- Upright back for a patient monitor on a vehicle's equipment table.
- Datum: middle of its foot, on the table's top.
- Table: aluminium plate, 10 thick. The stand is welded on, parallel to the table's edge and 34 mm inside it.
- Monitor: 5 kg, strapped on with 50 mm webbing; its middle is 180 above the table.
- Rough ground: allow three times its weight, 150 N, square to the stand.
- Straps are changed by hand, with gloves. Outdoors.
- One per vehicle, 20 a year.

A flat plate gives the monitor a broad back and needs no folding. It is 8 mm 6061-T6, the kind of metal that welds to an aluminium table, laser cut and tumbled so that no edge cuts webbing or gloves.

It stands 260 high, 150 wide at the foot and 100 at the top, since bending grows toward the weld. Two upright slots, 110 x 40 and 70 x 26, let a 50 mm strap through at two heights and round the plate's edge.

The lower slot makes the weakest section. At 45 mm above the table, 101 mm of width is left, and 150 N x 135 mm = 20 N m gives 19 MPa. At the weld it is 17 MPa. That is low, and leaves room for a hand that steadies itself on the stand. It is no handle to climb by: beside the weld this metal yields at about 110 MPa, and 680 N at the top, less than a grown person's weight, gets there (680 N x 260 mm = 177 N m). The top corners have a 12 mm radius.

CAD program (build123d, mm):

```python
"""Monitor stand, drawn lying flat: y points up from the table's top, and the face toward the table's near edge lies on z = 0."""

from build123d import *

STAND_L, STAND_H, STAND_T = 150, 260, 8


def outline(*points):
    """A polygon; a third number rounds that corner."""
    with BuildSketch() as sketch:
        Polygon(*[p[:2] for p in points], align=None)
        for x, y, r in [p for p in points if len(p) > 2]:
            fillet(sketch.vertices().sort_by_distance((x, y, 0))[0], r)
    return sketch.sketch


with BuildPart() as stand:
    with BuildSketch():
        add(outline((-STAND_L / 2, 0), (STAND_L / 2, 0), (STAND_L / 2 - 25, STAND_H, 12), (25 - STAND_L / 2, STAND_H, 12)))
        for z, long, wide in ((80, 110, 40), (200, 70, 26)):
            with Locations((0, z)):
                SlotOverall(long, wide, rotation=90, mode=Mode.SUBTRACT)
    extrude(amount=STAND_T)

result = stand.part
```
